In a robot's forearm and wrist, two ball bearings of 40 × 80 × 18 mm lie flush in their housings, and this piece keeps each outer ring in place against up to 0.6 kN of gear thrust. Four M5 threads wait on a 96 mm circle round the bearing; a hub of 58 mm turns within the opening, and the tighter housing leaves a bore of 112 mm and 10 mm of depth, screw heads included. It works in grease, and 600 are needed a year.

A flat ring is enough, laser-cut from 3.04 mm S235 and blackened. Its hole is 71 mm, so it covers 4.5 mm of the 80 mm outer ring and clears the turning hub by 6.5 mm. Outside it measures 110 mm, which drops into the 112 mm bore with 1 mm to spare all round. With 5 mm screw heads the stack is 8 mm high, inside the 10 mm allowed.

Each screw takes 150 N, about 10 mm outside the line where the bearing pushes. On a strip 30 mm wide that is 1,500 / 46 = 33 MPa, so thicker plate would gain nothing. The four 5.5 mm holes leave 4.25 mm to the rim.

The part in FreeCAD (millimetres):

```python
"""Bearing retainer."""

import math
import FreeCAD as App
import Part
from FreeCAD import Vector

GAUGE_11 = 3.04
CLEARANCE = {4: 4.5, 5: 5.5, 6: 6.6, 8: 9, 10: 11, 12: 13.5, 16: 17.5, 20: 24}


def polar(r, angle):
    return Vector(r * math.cos(math.radians(angle)), r * math.sin(math.radians(angle)), 0)


def ring(r, count, start=0):
    return [polar(r, start + 360 * k / count) for k in range(count)]


RETAINER_SCREWS = ring(48, 4, 45)

plate = Part.makeCylinder(110 / 2, GAUGE_11)
openings = [Part.makeCylinder(71 / 2, GAUGE_11)]
openings += [Part.makeCylinder(CLEARANCE[5] / 2, GAUGE_11, spot) for spot in RETAINER_SCREWS]

result = plate.cut(openings)
Part.show(result)
```
